The lid covers a robot's electronics and carries them. Zero is the robot's centre line, at the tops of three 20 mm beams whose centre lines form a triangle 73 mm out. The mounting frame lies 24 mm up.

Three M3 threads wait 75 mm out, toward the triangle's corners, 4.6 mm up, in lugs 11 mm wide that reach in from the corner blocks. These blocks stand on the beams from 60 mm either side of their middles, as high as the frame, and their inner faces lie 83.5 mm out. On each beam, from 7 to 60 mm to one side of its middle, drive parts stand 4.6 mm high and reach in to 58 mm from the centre. M5 screw heads sit on them at 21.5 and 47.5 mm. Between the beams, the motors' housings come up to 19.6 mm below zero.

An Arduino Mega hangs face down by its four holes, its back 17.4 mm up. Its USB edge lies 67 mm out over one beam, and the board starts 51 mm from that beam's middle, away from the drive parts. The plug enters from outside. Solder joints stand 1.8 mm off its back.

Stepper drivers below the board need air from a 40 × 40 × 10 mm fan, holes 32 mm apart. Supply leads enter over the same beam. 150 a year, indoors.

Everything hangs from the roof, so I print the lid on its roof in ASA, and walls and posts rise from it. A brim holds it down against warping. The walls are 2 mm and the roof 2.4 mm, with its top flush with the frame's face.

The plan steps in to 57.7 mm beside the drive parts and out to a bay at 73.5 mm for the controller's USB end. Where the lid still overlaps drive parts or a screw head, its skirt is notched.

Three M3 screws sit in deep bores with 3.4 mm under their heads, so an M3 × 8 has 4.6 mm for the thread. Four tapered posts with inserts carry the board. Two of them stand in a row of solder joints and are slotted to clear it.

A wall across the lid holds the fan and parts the incoming air from the outgoing. Slots of 2.4 × 12 mm in the side walls serve both. A small notch lets in the supply leads.

The part in build123d (millimetres):

```python
"""Lid. Covers the electronics and carries them and their fan; its bay takes the controller's end with the USB socket. Here z = 0 lies 43 mm below the beams' tops."""

import math
from build123d import *

LEG_ANGLES = (0, 120, 240)
SHOULDER_R = 75
M3_CLEAR = 3.4
M3_HEAD_BORE = 6.2
M3_INSERT_D, M3_INSERT_L = 4, 4
BEAM = 20
BEAM_Y, BEAM_Z = 2, 33
BEAM_TOP = BEAM_Z + BEAM / 2
BEAM_BACK = BEAM_Y + BEAM / 2
FLANGE = 4.6
FLANGE_TOP = BEAM_TOP + FLANGE
TOP_Z = 67
SLIP = 0.4
LID_SCREW_R = 75
LUG_W = 11
MOTOR_FACE_X = 33
BRACKET_X = 7
STEEL_T = 3
SEAM_X = MOTOR_FACE_X + STEEL_T
SLEEVE_WALL = 5
SLEEVE_BACK = BEAM_BACK + SLEEVE_WALL
BRACKET_SCREW_X = 21.5
LID_CORNER_R, LID_FACE_R, LID_RECESS_R, LID_BAY_R = 80.5, 63.5, 57.7, 73.5
LID_STEP_XS, LID_BAY_X = (5.5, 20, 23), -59
LID_WALL, LID_ROOF, LID_CHAMFER, LID_EDGE_R = 2, 2.4, 0.8, 1.2
LID_BOTTOM = BEAM_TOP + 0.2
LID_SEAT = 3.4
POST_TIP_D, POST_ROOT_D = 6.6, 8  # carry the controller
VENT_Z = 56
SUPPLY_NOTCH_X, SUPPLY_NOTCH_W = -54.5, 4  # lets the supply leads in over the beam
VENT_W, VENT_H = 2.4, 12  # inlets on one side of the fan's wall, outlets on the other
FACE_VENT_XS, RECESS_VENT_XS, BAY_VENT_XS, INLET_XS = range(-9, 17, 5), range(28, 54, 5), range(-47, -23, 5), range(32, 54, 5)
FAN_W, FAN_T, FAN_HOLES, FAN_BORE = 40, 10, 32, 38
FAN_X, FAN_Y, FAN_Z = 12, -6, 44.4
FAN_WALL, FAN_LUG = 4, 5
BOARD_T = 1.6
MEGA_CORNER = (-51, -67)
MEGA_BACK_Z = 60.4
MEGA_HOLES = [(13.97, 2.54), (15.24, 50.8), (96.52, 2.54), (90.17, 50.8)]
TAIL_L, TAIL_D = 1.8, 1.8  # the headers' solder joints on the controller's back
USB_V = 38.1
USB_W = 12
UP = (Align.CENTER, Align.CENTER, Align.MIN)
DOWN = (Align.CENTER, Align.CENTER, Align.MAX)
FAN_SCREWS = [(FAN_Y + s * FAN_HOLES / 2, FAN_Z - FAN_HOLES / 2) for s in (-1, 1)]


def turned(x, y, angle):
    """A point of the plan, turned about the centre line."""
    c, s = math.cos(math.radians(angle)), math.sin(math.radians(angle))
    return x * c - y * s, x * s + y * c


def across(x):
    """The plane square to the x axis at x; its own x runs along y."""
    return Plane.YZ.offset(x)


def facing(y):
    """The plane that faces outward at y; its own y runs along z."""
    return Plane.XZ.offset(-y)


def span(x0, x1, y0, y1):
    """A rectangle between these limits."""
    return outline([(x0, y0), (x1, y0), (x1, y1), (x0, y1)])


def outline(points):
    """A face bounded by straight lines through the points."""
    face = Face(Wire.make_polygon(points))
    return face if face.normal_at().Z > 0 else Face(Wire.make_polygon(points[::-1]))


def lid_corners():
    """The lid's plan, side by side."""
    on_corner = lambda r: (LID_CORNER_R - r * math.sin(math.radians(30))) / math.cos(math.radians(30))
    bay_root = (LID_CORNER_R + LID_BAY_X * math.cos(math.radians(30))) / math.sin(math.radians(30))
    points = []
    for angle, step in zip(LEG_ANGLES, LID_STEP_XS):
        if angle == LEG_ANGLES[2]:
            side = [(LID_BAY_X, bay_root), (LID_BAY_X, LID_BAY_R), (step, LID_BAY_R)]
        else:
            side = [(-on_corner(LID_FACE_R), LID_FACE_R), (step, LID_FACE_R)]
        side += [(step, LID_RECESS_R), (on_corner(LID_RECESS_R), LID_RECESS_R)]
        points += [turned(x, -r, angle) for x, r in side]
    return points


LID_SCREWS = [turned(0, -LID_SCREW_R, a + 60) for a in LEG_ANGLES]
MEGA_POSTS = [turned(MEGA_CORNER[0] + v, MEGA_CORNER[1] + u, LEG_ANGLES[2]) for u, v in MEGA_HOLES]

plan = outline(lid_corners())
room = Face(plan.outer_wire().offset_2d(-LID_WALL, kind=Kind.INTERSECTION))
roof, post_r = TOP_Z - LID_ROOF, M3_HEAD_BORE / 2 + 1.8
bay, rear = Rot(0, 0, LEG_ANGLES[2]), Rot(0, 0, LEG_ANGLES[1])
with BuildPart() as lid:
    extrude(Pos(0, 0, LID_BOTTOM) * plan, TOP_Z - LID_BOTTOM)
    fillet(lid.edges().filter_by(Axis.Z), LID_EDGE_R)
    chamfer(lid.edges().group_by(Axis.Z)[-1], LID_CHAMFER)
    extrude(Pos(0, 0, LID_BOTTOM) * room, roof - LID_BOTTOM, dir=(0, 0, 1), mode=Mode.SUBTRACT)
    with Locations(*[(x, y, FLANGE_TOP) for x, y in LID_SCREWS]):
        Cylinder(post_r, roof - FLANGE_TOP, align=UP)
    with Locations(*[Rot(0, 0, a + 60) * Pos(0, -LID_SCREW_R - post_r / 2, FLANGE_TOP) for a in LEG_ANGLES]):
        Box(2 * post_r, post_r, roof - FLANGE_TOP, align=UP)
    with Locations(*[(x, y, FLANGE_TOP + LID_SEAT) for x, y in LID_SCREWS]):
        Cylinder(M3_HEAD_BORE / 2, TOP_Z, align=UP, mode=Mode.SUBTRACT)
        Cylinder(M3_CLEAR / 2, LID_SEAT, align=DOWN, mode=Mode.SUBTRACT)
    with Locations(*[(x, y, MEGA_BACK_Z) for x, y in MEGA_POSTS]):
        Cone(POST_TIP_D / 2, POST_ROOT_D / 2, roof - MEGA_BACK_Z, align=UP)
        Cylinder(M3_INSERT_D / 2, M3_INSERT_L + 1, align=UP, mode=Mode.SUBTRACT)
    # Two posts stand in a row of the controller's header, and are slotted for its solder joints
    with Locations(*[Pos(x, y, MEGA_BACK_Z) * bay for x, y in MEGA_POSTS[1::2]]):
        Box(TAIL_D + 2 * SLIP, POST_ROOT_D, TAIL_L + SLIP, align=UP, mode=Mode.SUBTRACT)
    # The fan's wall parts the inlet from the outlet; the fan's top lies behind two lugs
    extrude(bay * Pos(0, 0, FLANGE_TOP + SLIP) * span(FAN_X - LID_WALL, FAN_X, LID_WALL / 2 - LID_BAY_R, LID_CORNER_R - LID_WALL / 2), roof - FLANGE_TOP - SLIP)
    with BuildSketch(bay * across(FAN_X).location):
        add(span(FAN_Y - FAN_W / 2 - 1, FAN_Y + FAN_W / 2 + 1, FAN_Z - FAN_W / 2, roof))
    extrude(amount=-FAN_WALL)
    with BuildSketch(bay * across(FAN_X).location):
        with Locations((FAN_Y, FAN_Z)):
            Circle(FAN_BORE / 2 - 1)
        with Locations(*FAN_SCREWS):
            Circle(M3_INSERT_D / 2)
    extrude(amount=-FAN_WALL, mode=Mode.SUBTRACT)
    with Locations(*[bay * Pos(FAN_X + FAN_T + (SLIP + LID_WALL) / 2, y, roof) for y, _ in FAN_SCREWS]):
        Box(LID_WALL, FAN_LUG, FAN_LUG, align=DOWN)
    # Notches in the skirt for the corner lugs, the drive parts and one screw head
    with Locations(*[Rot(0, 0, a + 60) * Pos(0, -LID_CORNER_R, FLANGE_TOP) for a in LEG_ANGLES]):
        Box(LUG_W + 1, LUG_W, FLANGE, align=DOWN, mode=Mode.SUBTRACT)
    for side in (rear, bay):
        extrude(side * facing(SLEEVE_BACK - SHOULDER_R + SLIP).location * span(BRACKET_X - SLIP, SEAM_X, BEAM_TOP, FLANGE_TOP + SLIP), BEAM, mode=Mode.SUBTRACT)
    with Locations(bay * Pos(BRACKET_SCREW_X, BEAM_Y - SHOULDER_R, FLANGE_TOP)):
        Cylinder(5, 5.5, align=UP, mode=Mode.SUBTRACT)
    # Openings: USB-B plug, supply leads, vents
    usb_x, usb_z = MEGA_CORNER[0] + USB_V, MEGA_BACK_Z - BOARD_T
    with BuildSketch(bay * facing(-LID_BAY_R).location):
        add(span(usb_x - USB_W / 2 - 0.5, usb_x + USB_W / 2 + 0.5, BEAM_TOP, usb_z + 0.5))
        add(span(SUPPLY_NOTCH_X - SUPPLY_NOTCH_W / 2, SUPPLY_NOTCH_X + SUPPLY_NOTCH_W / 2, BEAM_TOP, FLANGE_TOP))
    extrude(amount=-LID_WALL, mode=Mode.SUBTRACT)
    for side, r, xs in ((rear, LID_FACE_R, FACE_VENT_XS), (rear, LID_RECESS_R, RECESS_VENT_XS), (bay, LID_BAY_R, BAY_VENT_XS), (bay, LID_RECESS_R, INLET_XS)):
        with BuildSketch(side * facing(-r).location):
            with Locations(*[(x, VENT_Z) for x in xs]):
                SlotOverall(VENT_H, VENT_W, rotation=90)
        extrude(amount=-LID_WALL, mode=Mode.SUBTRACT)

result = lid.part
```
